- Permanent hinge pin for the two steel halves of a pair of hand pliers; nobody adjusts it in service.
- Datum: the plane where the halves meet, on the hinge axis. Each half is 5 mm thick there.
- Both halves have an 8 H7 bore (8.000 to 8.015 mm) and a 90° countersink, 11 mm across at the outer face.
- The front half must hold the pin fast. The rear half must swing 44° on it, with 0.03 to 0.08 mm of play across the bore.
- The pin must keep the halves from parting, and nothing may stand proud of either outer face.
- Worst load: 4.35 kN across the pin, in single shear at the datum plane.
- Dry workshop, oiled joint.
- Quantity: 300,000 a year.

Two equal bores must give one tight fit and one running fit, so the pin has two diameters. The 8.03 mm neck has 0.015 to 0.03 mm of interference in the front half. The 7.96 mm journal leaves 0.04 to 0.055 mm of play in the rear half, before the pin's own grinding tolerance. A 0.4 mm taper between them leads the neck into its bore.

Single shear is 4,350/49.8 = 87 MPa. The short neck bears at about 175 MPa, so 8 mm is ample.

The head is a 90° cone, 11 mm across and flush. The other end is spun into a matching cone after fitting, which traps the rear half without swelling the journal. The drawn shape is the rivet as set.

23MnB4 suits this: it cold heads in one blow, hardens on head and shank, and can be left soft at the end that is spun. Neck and journal are then ground.

The model, in CadQuery:

```python
"""Rivet. As set and eased, flush at both ends. The spun end draws the lap faces together."""

import cadquery as cq

thick = 10
face_z = thick / 2
lap_z = 0.01  # each lap face stands this far off the middle plane
neck_d = 8.03
journal_d = 7.96
sink_d = 11
lead_in = 0.4


def rivet_profile(tail):
    """Head, neck and the lead-in to it, then the given points for the journal's end."""
    return [(0, face_z), (sink_d / 2, face_z), (neck_d / 2, face_z - (sink_d - neck_d) / 2),
            (neck_d / 2, lap_z + lead_in), (journal_d / 2, lap_z), *tail]


def rivet_body(tail):
    return (
        cq.Workplane("XZ")
        .polyline(rivet_profile(tail))
        .close()
        .revolve(360, (0, 0, 0), (0, 1, 0))
    )


rim = sink_d / 2 - lap_z

result = rivet_body([(journal_d / 2, rim - journal_d / 2 - face_z), (rim, -face_z), (0, -face_z)])
```
